We need 200,000 sprung catches a year, one for each relay clip on a DIN rail. Datum: clip centre, x across the rail, y along it, rail front at z=5.4 mm.

1. Clamp a 1 mm rail lip, edge at x=−17.1 to −17.7. Travel 3 toward −x to release.
2. Deck above: z=12.9. End guides at x=±30.25 to ±31.75, down to z=8.4: side gaps y=±7.75 (−x), ±9.25 (+x); ledges beyond ±6.25 at z=11.25 (−x), ±7.45 at z=11.4 (+x). Rest against the −x guides' outer faces.
3. T-post, x=−10 to −8.5: stem y=±3.8, head ±5.55 below z=11.4; spring tongue y=±1.6, out to x=−6.
4. Enter from below, shifted 10 toward −x.
5. Collars, 5.5 diameter, reach z=11.9 round M4 screws at x=±23.8. End the travel on the −x screw, tip z=8.8.
6. Spring: 6 outside, 4.2 inside, moving end x=10, z=8.5, 17–30 N.
7. Loads: 59 N from the lip; thumb, 100 N at +x; screwdriver at −x.
8. Dry cabinets; stay above z=−0.2 when clamped.

The catch has to slide, clamp and be pushed, all within a thin space under the deck. A channel stamped from 1.2 mm DC01 and nickel plated does this.

The jaws are cut in the flat on two turned-down cheeks, so the lip loads them edgewise. With all 59 N at one tip, the 4.0 mm neck sees 59 x 3.9 / 3.2 + 59 / 4.8 = 84 MPa. Their 20° wedges take up the rail's tolerance. At full travel the tips stand 0.9 mm clear of the widest rail.

The slot opens to ±5.8 to pass the post's head at entry. Reliefs at y=±6 pass the −x ledges.

A stop tab is joggled 1.6 mm down, so it passes 0.8 mm under the collar at entry and later meets the screw after 3.0 mm.

The +x reliefs stay clear of the screw slot and leave two 4.2 mm webs. A 100 N thumb push stresses these to an estimated 140 MPa, the low end of DC01's yield range, so this needs a test.

The model, in CadQuery:

```python
"""Slider."""

from math import radians, tan
import cadquery as cq

BEND_RATIO = 0.5
CORNER = 0.75
NOTCH_CORNER = 0.5
SMALL_CORNER = 0.3
TOP_PLAY = 0.2
BODY_T = 1.5
LENGTH = 63.5
STAND_OFF = 9
LIP_DEPTH = 6
POST_FACE = -8.5
THREAD = 4
RELAY_PITCH = 47.6
RECESS = 35.6
FLOOR = 5.4  # lies on the rail's lips; the jaws end at z = 0
SLIDER_T = 1.2
SLIDER_Y, NECK_Y = 9, 7.5
TAIL_END, PRY_X, PRY_SLOT = -36, -33, (2, 7.5)
SHOULDER_X, TAB_FACE, TAB_NECK_Y, TAB_DEPTH = 39.9, 43.3, 7.2, 4.7
SLOT_Y, SLOT_RIGHT = 4.1, 37
SLOT_LEFT, SLOT_STEP, SLOT_INNER, COLLAR_SLOT_Y = -27.5, -11.3, 19.5, 3.1  # slots under the deck
ENTRY_LEFT, ENTRY_RIGHT, ENTRY_Y, WAIST_Y = -2, 1.8, 5.8, 2.6
LUG_Y, LUG_WINDOW_X, LUG_WINDOW_Y = 3.8, 3.6, 5.1
CHEEK_X, CHEEK_RELIEF_Y, RELIEF_W = 19.8, 6, 2.4  # the left reliefs pass the left ledges at fitting
CHEEK_END, END_RELIEF_Y = 16.5, 6.6  # the right reliefs lie clear of the screw slot, as the thumb bends the slider here
CHEEK_LIFT = 0.4  # off the rail
JAW_REACH, JAW_MOUTH, JAW_WEDGE, JAW_FOOT, JAW_BACK = 2.2, 1.3, 1.9, 0.8, -21.5
WEDGE_ANGLE = 20  # the spring drives the jaws behind the lip until they clamp it to the floor
RAMP_ANGLE = 27  # lead-in, from the way of the push
BACK_ANGLE = 30
STROKE = 3
STOP_W, STOP_ROOT, STOP_TIP, JOGGLE_H, JOGGLE_ANGLE = 6, 4.6, -1, 1.6, 45
SPRING_D = 6
SPRING_DEPTH = 5.9
FITTED = 18.5
TONGUE_Y, TONGUE_L = 1.6, 2.5  # a tongue in each end of the spring
HEIGHT = FLOOR + STAND_OFF
SPRING_Z = HEIGHT - SPRING_DEPTH
SLIDER_BEND = SLIDER_T * (1 + BEND_RATIO)
DECK_Z = HEIGHT - BODY_T
SLIDER_TOP = DECK_Z - TOP_PLAY
SLIDER_Z = SLIDER_TOP - SLIDER_T
SLIDER_WALL = SLIDER_TOP - SLIDER_BEND
LIP_Z = HEIGHT - LIP_DEPTH
TAB_Z = SLIDER_TOP - TAB_DEPTH
CHEEK_Z, SEAT_Z = FLOOR + CHEEK_LIFT, SPRING_Z - SPRING_D / 2
LUG_FACE = POST_FACE + FITTED
LUG_ROOT, TAB_ROOT, CHEEK_ROOT = LUG_FACE + SLIDER_BEND, TAB_FACE - SLIDER_BEND, SLIDER_Y - SLIDER_BEND
SEAT_X = RECESS / 2
NOSE_X, NOSE_Z = JAW_REACH - SEAT_X, FLOOR - JAW_MOUTH
THROAT_X, THROAT_Z = NOSE_X - JAW_WEDGE, NOSE_Z + JAW_WEDGE * tan(radians(WEDGE_ANGLE))
TOE_X = NOSE_X - NOSE_Z * tan(radians(RAMP_ANGLE))
HEEL_X = TOE_X - JAW_FOOT
SCREW_X = (-RELAY_PITCH / 2, RELAY_PITCH / 2)
STOP_X = SCREW_X[0] + THREAD / 2 + STROKE


def mirror_x(corners):
    return [(-x, y, r) for x, y, r in reversed(corners)]


def mirror_y(corners):
    return [(x, -y, r) for x, y, r in reversed(corners)]


def cheek_relief(x, y):
    return [(x, CHEEK_ROOT, 0), (x, y, NOTCH_CORNER), (x + RELIEF_W, y, NOTCH_CORNER)]


def tongue_root(thickness):
    """The height at which a tongue starts to bend out of its wall."""
    return SPRING_Z + thickness / 2 + BEND_RATIO * thickness


def forked(side, z):
    """A wall between two such sides, open up to z for its tongue."""
    half = [(TONGUE_Y, z, 0), (TONGUE_Y, SEAT_Z, SMALL_CORNER)] + side
    return mirror_x(half) + half


def joggle(z, first, second):
    """A face of the stop tab, seen along the slider, with the radii of its two bends."""
    knee = STOP_ROOT - first * tan(radians(JOGGLE_ANGLE / 2))
    return [(CHEEK_ROOT, z, 0), (knee, z, first), (knee - JOGGLE_H / tan(radians(JOGGLE_ANGLE)), z - JOGGLE_H, second), (STOP_TIP, z - JOGGLE_H, 0)]


TAIL = [(TAIL_END, SLIDER_Y, CORNER), (-LENGTH / 2, SLIDER_Y, SMALL_CORNER), (-LENGTH / 2, NECK_Y, SMALL_CORNER),
        (-CHEEK_X - RELIEF_W, NECK_Y, CORNER)]
LEFT_RELIEF, RIGHT_RELIEF = mirror_x(cheek_relief(CHEEK_X, CHEEK_RELIEF_Y)), cheek_relief(CHEEK_END, END_RELIEF_Y)
SHANK = [(CHEEK_END + RELIEF_W, SLIDER_Y, CORNER), (SHOULDER_X, SLIDER_Y, CORNER), (SHOULDER_X, TAB_NECK_Y, SMALL_CORNER),
         (TAB_ROOT, TAB_NECK_Y, 0)]
SPRING_SLOT = [(SLOT_LEFT, COLLAR_SLOT_Y, THREAD / 2), (SLOT_STEP, COLLAR_SLOT_Y, SMALL_CORNER), (SLOT_STEP, SLOT_Y, NOTCH_CORNER),
               (ENTRY_LEFT, SLOT_Y, CORNER), (ENTRY_LEFT, ENTRY_Y, NOTCH_CORNER), (ENTRY_RIGHT, ENTRY_Y, NOTCH_CORNER),
               (ENTRY_RIGHT, WAIST_Y, NOTCH_CORNER), (LUG_WINDOW_X, WAIST_Y, NOTCH_CORNER), (LUG_WINDOW_X, LUG_WINDOW_Y, NOTCH_CORNER),
               (LUG_ROOT + SLIDER_T, LUG_WINDOW_Y, NOTCH_CORNER), (LUG_ROOT + SLIDER_T, LUG_Y, NOTCH_CORNER), (LUG_ROOT, LUG_Y, 0)]
JAW = [(-CHEEK_X, LIP_Z, CORNER), (JAW_BACK, CHEEK_Z, CORNER),
       (JAW_BACK, (HEEL_X - JAW_BACK) * tan(radians(BACK_ANGLE)), CORNER), (HEEL_X, 0, CORNER), (TOE_X, 0, SMALL_CORNER),
       (NOSE_X, NOSE_Z, SMALL_CORNER), (THROAT_X, THROAT_Z, SMALL_CORNER), (THROAT_X, CHEEK_Z, SMALL_CORNER)]
CHEEK = [(-CHEEK_X, SLIDER_WALL, 0)] + JAW + [(CHEEK_END, CHEEK_Z, CORNER), (CHEEK_END, SLIDER_WALL, 0)]
TAB_SIDE = [(SLIDER_Y, TAB_Z, SMALL_CORNER), (SLIDER_Y, SLIDER_WALL - TOP_PLAY, SMALL_CORNER),
            (TAB_NECK_Y, SLIDER_WALL - TOP_PLAY, 0), (TAB_NECK_Y, SLIDER_WALL, 0)]
PUSH_TAB = mirror_x(TAB_SIDE) + TAB_SIDE
LUG_SIDE = [(LUG_Y, SEAT_Z, CORNER), (LUG_Y, SLIDER_WALL, 0)]  # the spring's moving seat


def outline(corners):
    """A polygon with its corners rounded."""
    points = [(x, y) for x, y, _ in corners]
    shape = cq.Sketch().polygon(points + points[:1])
    for x, y, radius in corners:
        if radius:
            shape = shape.reset().vertices(cq.selectors.NearestToPointSelector((x, y, 0))).fillet(radius)
    return shape.reset()


def flange(corners, thickness):
    """A square bend that leaves the sheet at y = 0 toward +y, and the wall under it."""
    (start, z, _), (end, _, _) = corners[0], corners[-1]
    radius = BEND_RATIO * thickness
    wall = cq.Workplane("XZ", origin=(0, radius, 0)).placeSketch(outline(corners)).extrude(-thickness)
    bend = (
        cq.Workplane("XY", origin=(0, 0, z))
        .moveTo(start, radius)
        .rect(end - start, thickness, centered=False)
        .revolve(90, (0, 0, 0), (1, 0, 0))
    )
    return wall.union(bend)


def spring_seat(side, thickness):
    """A flange with a tongue lanced from it and bent toward +y, on the spring's axis."""
    radius, root = BEND_RATIO * thickness, tongue_root(thickness)
    edge = [(TONGUE_Y, -TONGUE_L, 0), (TONGUE_Y, -radius, 0)]
    tongue = (
        flange(mirror_x(edge) + edge, thickness)
        .rotate((0, 0, 0), (0, 0, 1), 180)
        .rotate((0, 0, 0), (1, 0, 0), 90)
        .translate((0, radius + thickness, root))
    )
    return flange(forked(side, root), thickness).union(tongue)


edge = TAIL + LEFT_RELIEF + RIGHT_RELIEF + SHANK
inside = BEND_RATIO * SLIDER_T
sheet = cq.Workplane("XY", origin=(0, 0, SLIDER_Z))
slider = (
    sheet.placeSketch(outline(edge + mirror_y(edge))).extrude(SLIDER_T)
    .cut(sheet.placeSketch(outline(SPRING_SLOT + mirror_y(SPRING_SLOT))).extrude(SLIDER_T))
    .cut(sheet.moveTo(STOP_X, 0).rect(STOP_W, STOP_ROOT, centered=False).extrude(SLIDER_T))
    .cut(sheet.moveTo((SLOT_INNER + SLOT_RIGHT) / 2, 0).slot2D(SLOT_RIGHT - SLOT_INNER, 2 * SLOT_Y).extrude(SLIDER_T))
    .cut(sheet.moveTo(PRY_X, 0).rect(*PRY_SLOT).extrude(SLIDER_T).edges("|Z").fillet(SMALL_CORNER))
)
stop = (
    cq.Workplane("YZ", origin=(STOP_X, 0, 0))
    .placeSketch(outline(joggle(SLIDER_TOP, SLIDER_BEND, inside) + joggle(SLIDER_Z, inside, SLIDER_BEND)[::-1]))
    .extrude(STOP_W)
)
slider = slider.union(stop)
for wall, place, turn in ((flange(CHEEK, SLIDER_T), (0, CHEEK_ROOT, 0), 0),
                          (flange(mirror_x(CHEEK), SLIDER_T), (0, -CHEEK_ROOT, 0), 180),
                          (flange(PUSH_TAB, SLIDER_T), (TAB_ROOT, 0, 0), -90),
                          (spring_seat(LUG_SIDE, SLIDER_T), (LUG_ROOT, 0, 0), 90)):
    slider = slider.union(wall.rotate((0, 0, 0), (0, 0, 1), turn).translate(place))

result = slider
```
